Bottom of the connector box on a robot's base. It closes the box, holds the lower edge of the removable front panel, and carries the encoder batteries and their board.

From the waist axis (x forward, y across) and the foot's underside (z), in mm:
- The foot's top is at z 18 and ends at x 189.6; the drum behind has radius 184.
- Box side walls: inner faces at y ±104. Their front return lips start at z 38.
- Panel: back face at x 291, three M4 screws at y −92, 0 and 92, z 28.
- Battery clamp: two M3 screws at x 250, y −24.5 and −75.5.
- Board: four M3 standoffs at x 229.5 and 266.5, y 16.5 and 63.5.
- Screws are worked from inside or in front only. Under 1 kg of load, workshop dust, 300 a year.

One bend makes both the floor and the sill for the panel, so this is a laser-cut blank of 2 mm DC01, folded once at an inner radius of 2 mm.

The floor lies at z 18 to 20 and runs back to x 186. There it rests on the last 3.6 mm of the foot and stays 2 mm off the drum. The sill rises at x 291 to z 36, which leaves 2 mm below the side walls' lips. The width is 207.8 mm, a gap of 0.1 mm at each wall, close enough for stitch welds.

Nobody can hold a nut behind these screws, and 2 mm of sheet is thin for threads. The holes therefore take pressed-in fasteners: 5.4 mm for the M4 nuts, 4.2 mm for the M3 nuts and the standoffs. At z 28 an M4 nut's body, 7.9 mm across, ends 2 mm above the bend.

The model, in CadQuery:

```python
"""Box floor."""

import cadquery as cq

CLINCH = {3: (4.2, 6.3, 1.5), 4: (5.4, 7.9, 2), 5: (6.4, 8.7, 2), 6: (8.7, 11, 4)}  # self-clinching nuts: shank, body, height
SHEET = 2
BEND_R = 2

FOOT_T = 18
BOX_HALF, BOX_FRONT = 106, 291
BOX_LIP = 18
FLOOR_REAR = 186
PANEL_IN = 10  # the panel's screws stand further from its edge, to leave metal round their nuts
SILL_SPOTS = [(y, FOOT_T + PANEL_IN) for y in (-92, 0, 92)]
CELL_X = 250
CELL_Y = -50
CLAMP_HALF = 17.5
CLAMP_FOOT = 14
CLAMP_SPOTS = [(CELL_X, CELL_Y + s * (CLAMP_HALF + CLAMP_FOOT / 2 + 1)) for s in (1, -1)]
BOARD = (46, 56)
BOARD_AT = (248, 40)

SILL = cq.Workplane("YZ", origin=(BOX_FRONT, 0, 0))  # x across, y up
FLOOR = cq.Workplane("XY", origin=(0, 0, FOOT_T + SHEET))

part = (
    cq.Workplane("XZ")
    .polyline([
        (FLOOR_REAR, FOOT_T),
        (BOX_FRONT, FOOT_T),
        (BOX_FRONT, FOOT_T + BOX_LIP),
        (BOX_FRONT - SHEET, FOOT_T + BOX_LIP),
        (BOX_FRONT - SHEET, FOOT_T + SHEET),
        (FLOOR_REAR, FOOT_T + SHEET),
    ])
    .close()
    .extrude(BOX_HALF - SHEET - 0.1, both=True)
)
part = (
    part
    .edges(cq.selectors.NearestToPointSelector((BOX_FRONT - SHEET, 0, FOOT_T + SHEET)))
    .fillet(BEND_R)
    .edges(cq.selectors.NearestToPointSelector((BOX_FRONT, 0, FOOT_T)))
    .fillet(BEND_R + SHEET)
)

part = part.copyWorkplane(SILL).pushPoints(SILL_SPOTS).hole(CLINCH[4][0], SHEET)
part = part.copyWorkplane(FLOOR).pushPoints(CLAMP_SPOTS).hole(CLINCH[3][0], SHEET)
part = (
    part.copyWorkplane(FLOOR)
    .center(*BOARD_AT)
    .rarray(BOARD[0] - 2 * 4.5, BOARD[1] - 2 * 4.5, 2, 2)
    .hole(4.2, SHEET)
)

result = part
```
